A small walking toy is switched on and off by one push button in its belly, and we need 100,000 of these a year. Heights are from the inside face of the belly floor, which the button rests on. A round guide runs from there to 7.2 mm below, narrowing from 4.53 to 4.40 mm. Above, a tact switch has a 3 mm plunger whose face is at 4.4 mm and which travels 0.25 mm; it must stay open at rest at all tolerances. Rivet heads beside the guide reach 8.5 mm down, and a finger must find the button at least 5 mm beyond them. It must stop short of 17 mm down, so that setting the toy on its belly does not press it. It must not fall out.

The button is a long stem with a flange that keeps it captive: 6 mm across and 1 mm thick, it cannot pass the 4.53 mm guide. I mould it in ABS, parted under the flange and gated on the flange's edge.

The stem tapers from 4.25 mm under the flange to 4.0 mm at the face. That is its draft, and it keeps about 0.28 mm of play along the whole guide. The face is 14.7 mm below the seat, 6.2 mm beyond the rivet heads and short of the 17 mm limit.

The top stands 4.05 mm above the seat, which leaves 0.35 mm of slack before the plunger. The full stroke is 0.6 mm. A blind hole 6 mm deep thins the upper end to walls of about 1 mm. At 2.3 mm across it still leaves a rim for the 3 mm plunger to bear on. The lower stem is solid and may sink a little.

The part in build123d (millimetres):

```python
"""Button."""

import math
from functools import cache
from build123d import *

WALL = 1.2
WAIST_Z = 17.0
BUTTON_D = 4.0
BUTTON_Z = 3.5
BUTTON_STEM = 4.25
BUTTON_SLACK = 0.35
BOARD_Z = 25.7
SWITCH_H = 2.3
PLUNGER_H = 0.8


def sin(degrees):
    return math.sin(math.radians(degrees))


def cos(degrees):
    return math.cos(math.radians(degrees))


def outline(corners):
    """A flat face through corners (x, y) or (x, y, corner radius)."""
    points = [Vector(c[:2]) for c in corners]
    runs, edges = [], []
    for k, (corner, p) in enumerate(zip(corners, points)):
        back, on = (points[k - 1] - p).normalized(), (points[(k + 1) % len(points)] - p).normalized()
        r, half = corner[2] if len(corner) > 2 else 0, back.get_angle(on) / 2
        lead = r * cos(half) / sin(half)
        runs.append((p + back * lead, p + (back + on).normalized() * (r / sin(half) - r), p + on * lead) if r else (p,))
    for run, following in zip(runs, runs[1:] + runs[:1]):
        edges += [Edge.make_three_point_arc(*run)] if len(run) > 1 else []
        edges += [Edge.make_line(run[-1], following[0])] if (run[-1] - following[0]).length > 1e-6 else []
    face = Face(Wire(edges))
    return face if face.normal_at().Z > 0 else -face


@cache
def make_button():
    """It hangs on its flange in the guide, under the switch. Z runs up from the outside of the belly floor, 1.2 mm below the seat."""
    top, face = BOARD_Z - SWITCH_H - PLUNGER_H - BUTTON_SLACK - WAIST_Z, BUTTON_Z - WAIST_Z
    with BuildPart() as part:
        with BuildSketch(Plane.XZ):
            add(
                outline([
                    (0, face), (BUTTON_D / 2, face, 0.5), (BUTTON_STEM / 2, WALL), (3, WALL), (3, WALL + 1),
                    (2.2, WALL + 1), (2.1, top), (1.15, top), (1.05, top - 6), (0, top - 6),
                ])
            )
        revolve(axis=Axis.Z)
    return part.part


result = make_button()
```
